- **Purpose:** closes the connector box at a robot's rear and carries its electrical and air connections.
- **Box:** flat face at least 170 wide and 165 high, with a 124 × 128 mm window in its middle. Six M5 threads lie at x ±70 and y −72, 0 and 72 from that middle. A rubber gasket goes between.
- **Power socket:** 63.5 mm body, 69.8 mm square flange, four M4 screws 55.6 apart.
- **Signal socket:** 44.5 mm body, 50.8 mm square flange, four M3 screws 39.7 apart.
- **Also:** an M10 air union, an M5 earth stud, and inside, a 108 × 46 mm circuit board on four M3 spacers, 100 × 38 apart.
- **Conditions:** spray outside; plugs pushed in and pulled out by hand.
- **Quantity:** 150 a year.

Everything has to pass a 124 × 128 mm window, so the layout is the real task. Places are from the window's middle; seen from outside, x points left and y down. The two sockets take the upper half: power at (27, −29), signal at (−36, −38). Their holes, 0.4 mm over the bodies, leave a 9 mm web between them and about 3 mm to the window's edge. The flanges stay 2.7 mm apart. The board's four holes surround (0, 36), below the sockets. Air union and earth stud fit at the right, between board and signal socket.

The plate is 156 × 160 mm, which covers the window with at least 16 mm all round for the gasket and the six screws.

I use 3 mm S235, laser cut, with the socket threads tapped straight into it. That gives M4 about four pitches and M3 six, enough for flange screws, and saves loose nuts inside the box. Steel also carries the earth connection; the lug's seat is kept free of paint.

CAD program (CadQuery, mm):

```python
"""Connector plate. The origin is the window's middle, on the plate's inner face; z points out of the box. Seen from outside, x points left and y down."""

import cadquery as cq

CLEARANCE = {3: 3.4, 4: 4.5, 5: 5.5, 6: 6.6, 8: 9, 10: 11, 12: 13.5, 16: 17.5, 20: 22}


def grid(xs, ys): return [(x, y) for x in xs for y in ys]


def corners(x, y, at=(0, 0)): return grid((at[0] - x, at[0] + x), (at[1] - y, at[1] + y))


PANEL = (156, 160, 3)
PANEL_SCREWS = grid((-70, 70), (-72, 0, 72))
# at, d, pitch, screw
SOCKETS = POWER_SOCKET, SIGNAL_SOCKET = ((27, -29), 63.5, 55.6, 4), ((-36, -38), 44.5, 39.7, 3)  # MIL-DTL-5015 shells 40 and 28
AIR_INLET = (-49, 2)
EARTH_STUD = (-24, 3)
BOARD_AT = (0, 36)
BOARD_BOLTS = corners(50, 19, BOARD_AT)

result = (
    cq.Workplane("XY")
    .box(*PANEL, centered=(True, True, False))
    .edges("|Z").fillet(6)
    .faces(">Z").workplane(origin=(0, 0, 0))
    .pushPoints(PANEL_SCREWS + [EARTH_STUD]).hole(CLEARANCE[5])
    .pushPoints(BOARD_BOLTS).hole(CLEARANCE[3])
    .pushPoints([AIR_INLET]).hole(CLEARANCE[10])
)
for at, d, pitch, screw in SOCKETS:
    result = (
        result
        .pushPoints([at]).hole(d + 0.4)
        .pushPoints(corners(pitch / 2, pitch / 2, at)).hole(screw)
    )
```
